In a robot's wrist a short shaft carries a spur gear and a bevel pinion. Design that shaft.

Positions are from the outer face of the first bearing. Two ball bearings with 8 mm bores, each 5 mm wide, lie at 0 to 5 and 17 to 22 mm. The spur gear between them has a 9 mm bore and lies at 7 to 15 mm. The bevel pinion has a 7 mm bore, 10.6 mm long, in a 14 mm hub; the back of its hub must stand at exactly 25 mm, as that sets the mesh. The housing begins 1 mm outside the datum, and a turning tube crosses at 41 mm.

The shaft passes on 1 N m at most and turns at about 5,000 rpm in grease. There is no room for keys. The pinion is put into the housing first, and the shaft follows from the outside. 400 a year.

With no room for keys, press fits carry the torque. The shaft is 0.03 mm over size in the bevel pinion and 0.04 mm in the spur gear. Even the smaller fit holds some 25 N m by calculation, against 1 N m.

The diameters step down from the gear's seat, 9.04 mm, to 8.005 mm at both bearings and 7.03 mm at the pinion, so each part slides freely over the seats before its own. The shoulders at 5 and 17 mm stop the bearings. The one at 25 mm stops the pinion's hub and so sets the bevel mesh without shims.

At the thinnest place 1 N m gives 16 × 1,000/(π × 7.03³) = 15 MPa, so plain C45 will do, turned from bar. The shaft is 35 mm long and ends 6 mm short of the tube. The ends are chamfered 0.3 mm for pressing.

CAD program (CadQuery, mm):

```python
"""Pinion shaft, with the pinion's end down. The brief's datum is at z = 61, and its positions count down from there."""

import cadquery as cq

TIGHT = 0.04  # goes onto the spur gear's seat
SMALL_JOURNAL = 8.005

BEVEL_HUB = (7, 14, 36)  # the pinion's bore, hub and back face, which is pressed up to the shaft's shoulder
# h, diameter, h, diameter, ... h; edge is the chamfer
PINION_SHAFT = (26, BEVEL_HUB[0] + 0.03, BEVEL_HUB[2], SMALL_JOURNAL, 44, 9 + TIGHT, 56, SMALL_JOURNAL, 61)
edge = 0.3


def cylinder(bottom, diameter, top):
    return cq.Workplane("XY", origin=(0, 0, bottom)).circle(diameter / 2).extrude(top - bottom)


def shoulder_edge(small, large):
    """The chamfer on a shoulder, at most 0.4 of the shoulder's width."""
    return min(edge, (large - small) / 2 * 0.4)


pinion_end = cylinder(*PINION_SHAFT[0:3]).faces("<Z").edges().chamfer(edge)
lower_journal = (
    cylinder(*PINION_SHAFT[2:5])
    .faces("<Z").edges().chamfer(shoulder_edge(PINION_SHAFT[1], PINION_SHAFT[3]))
)
gear_seat = (
    cylinder(*PINION_SHAFT[4:7])
    .faces("<Z or >Z").edges().chamfer(shoulder_edge(SMALL_JOURNAL, PINION_SHAFT[5]))
)
upper_journal = cylinder(*PINION_SHAFT[6:9]).faces(">Z").edges().chamfer(edge)

result = pinion_end.union(lower_journal).union(gear_seat).union(upper_journal)
```
